Four of these carry a light toy rover and drive it, so 400,000 are needed a year, and the maker wants a mould without side actions. Outward from the sprocket or spacer it rests on, taken as zero, the hexagonal axle (3 mm across flats) ends at 9 mm, and a pressed-on key has its 13.6 mm disc at 8 mm, a 1.4 mm fin on it that reaches 8 mm from the axis on one side, and a 6.6 mm spigot reaching back to 5 mm. A rubber tyre with a relaxed bore of 46.7 mm and a foot 3.15 mm wide is to be stretched on by 5 %, centred at 5 mm; the wheel takes 12.5 N from a leaning hand and 0.2 N m when held, and a chain runs inboard of −3.4 mm.

A stretch of 5 % asks for a 49 mm rim. The tyre also needs edges to sit between, and a full groove would need slides in the mould.

I break both edges into tabs instead: six short ones outside and six longer ones inside, staggered so that none stands behind another. The mould's core reaches past the rim to form the underside of the outer tabs, and the tool opens straight. The tabs stand 1.2 mm above the rim with 3.8 mm between their planes, enough for the foot.

Six flat spokes, 1.6 mm thick, join rim and hub, each with a rib 4 mm deep behind it for the side load. ABS is stiff enough at this size.

The hub is 8 mm long and fills the space between sprocket and key. A 6.7 mm socket takes the key's spigot, and a hexagonal bore 3.1 mm across flats slides on the axle and takes the torque.

The model, in CadQuery:

```python
"""Wheel. The outer face is z = 0. Outer and inner tabs are staggered, so the rim needs no slides."""

from math import asin, cos, degrees, radians, sin
import cadquery as cq

DRAFT = 1  # degrees, on the spokes' ribs
HEX = 3  # bright hexagon bar EN 10278, across flats
HEX_SLIP = HEX + 0.1
RIM_R = 24.5
RIM_IN = 22.8
RIM_W = 6
DISC_T = 1.6
SPOKES, SPOKE_W, WINDOW_IN, WINDOW_OUT, SPOKE_HOLE_R = 6, 6.2, 12, 21.3, 20.3
TAB_R, TAB_T, OUTER_TAB, INNER_TAB, RIB_T, RIB_H = 25.7, 1.1, 13, 35, 1.5, 4
HUB_D, HUB_L, KEY_SPIGOT, KEY_DEPTH = 9.2, 8, 6.6, 3
KEY_SOCKET, KEY_SOCKET_L = KEY_SPIGOT + 0.1, KEY_DEPTH + 0.2
KEY_R = 6.8
GUARD_FROM, GUARD_TO, GUARD_H = 28, 82, 0.8
SPACER_D = 6.5


def polar(r, angle):
    return r * cos(radians(angle)), r * sin(radians(angle))


def sector(z, inner, outer, start, end):
    middle = (start + end) / 2
    return (
        cq.Workplane("XY", origin=(0, 0, z))
        .moveTo(*polar(outer, start))
        .threePointArc(polar(outer, middle), polar(outer, end))
        .lineTo(*polar(inner, end))
        .threePointArc(polar(inner, middle), polar(inner, start))
        .close()
    )


step = 360 / SPOKES
section = [
    (0, 0),
    (RIM_R - 0.6, 0),
    (RIM_R - 0.1, -0.5),
    (RIM_R, -RIM_W),
    (RIM_IN + 0.1, -RIM_W),
    (RIM_IN, -DISC_T),
    (HUB_D / 2, -DISC_T),
    (HUB_D / 2 - 0.15, -KEY_DEPTH - 1.4),
    (SPACER_D / 2 + 0.1, -KEY_DEPTH - 2.4),
    (SPACER_D / 2, -HUB_L),
    (0, -HUB_L),
]
wheel = (
    cq.Workplane("XZ")
    .polyline(section)
    .close()
    .revolve(360, (0, 0, 0), (0, 1, 0))
    .edges("%CIRCLE")
    .filter(lambda e: abs(e.radius() - RIM_IN) < 0.01)
    .fillet(0.5)
)

# angles at which the spoke's side meets the window's inner and outer arcs
side_in = degrees(asin(SPOKE_W / 2 / WINDOW_IN))
side_out = degrees(asin(SPOKE_W / 2 / WINDOW_OUT))
window = (
    cq.Sketch()
    .segment(polar(WINDOW_IN, side_in), polar(WINDOW_OUT, side_out))
    .arc(polar(WINDOW_OUT, step / 2), polar(WINDOW_OUT, step - side_out))
    .segment(polar(WINDOW_IN, step - side_in))
    .arc(polar(WINDOW_IN, step / 2), polar(WINDOW_IN, side_in))
    .assemble()
    .vertices()
    .fillet(0.9)
)
opening = cq.Workplane("XY").placeSketch(window).extrude(-DISC_T, taper=18)

rib_from, rib_to = SPACER_D / 2 - 0.3, RIM_IN + 0.6
rib = (
    cq.Workplane("XY", origin=(0, 0, -DISC_T))
    .center((rib_from + rib_to) / 2, 0)
    .rect(rib_to - rib_from, RIB_T)
    .extrude(-RIB_H, taper=DRAFT)
)
tab = (
    cq.Workplane("XZ")
    .polyline([
        (RIM_R - 1, 0),
        (TAB_R, 0),
        (TAB_R, -TAB_T),
        (RIM_R + 0.1, -TAB_T),
        (RIM_R + 0.02, -RIM_W),
        (RIM_R - 1, -RIM_W),
    ])
    .close()
    .revolve(OUTER_TAB, (0, 0, 0), (0, 1, 0))
    .rotate((0, 0, 0), (0, 0, 1), -OUTER_TAB / 2)
)
inner_tab = sector(-RIM_W, RIM_R - 1, TAB_R, (step - INNER_TAB) / 2, (step + INNER_TAB) / 2).extrude(TAB_T)

for i in range(SPOKES):
    turn = (0, 0, 0), (0, 0, 1), i * step
    wheel = wheel.cut(opening.rotate(*turn))
    for feature in (rib, inner_tab, tab):
        wheel = wheel.union(feature.rotate(*turn))

wheel = wheel.cut(cq.Workplane("XY").polarArray(SPOKE_HOLE_R, 0, 360, SPOKES).circle(0.65).extrude(-0.9))

for span in ((GUARD_FROM, GUARD_TO), (-GUARD_TO, -GUARD_FROM)):  # low guards beside the key, whose fin points along +x between them
    wheel = wheel.union(sector(0, KEY_R + 0.5, KEY_R + 1.6, *span).extrude(GUARD_H))

wheel = wheel.cut(cq.Workplane("XY").circle(KEY_SOCKET / 2).extrude(-KEY_SOCKET_L))
wheel = wheel.cut(cq.Workplane("XY").polygon(6, HEX_SLIP / cos(radians(30))).extrude(-HUB_L))

# 45 degree lead-in for the hexagon bar
mouth_r = (HEX + 1) / 2
wheel = wheel.cut(cq.Workplane(obj=cq.Solid.makeCone(mouth_r, mouth_r - 0.8, 0.8, cq.Vector(0, 0, -HUB_L))))

result = wheel
```
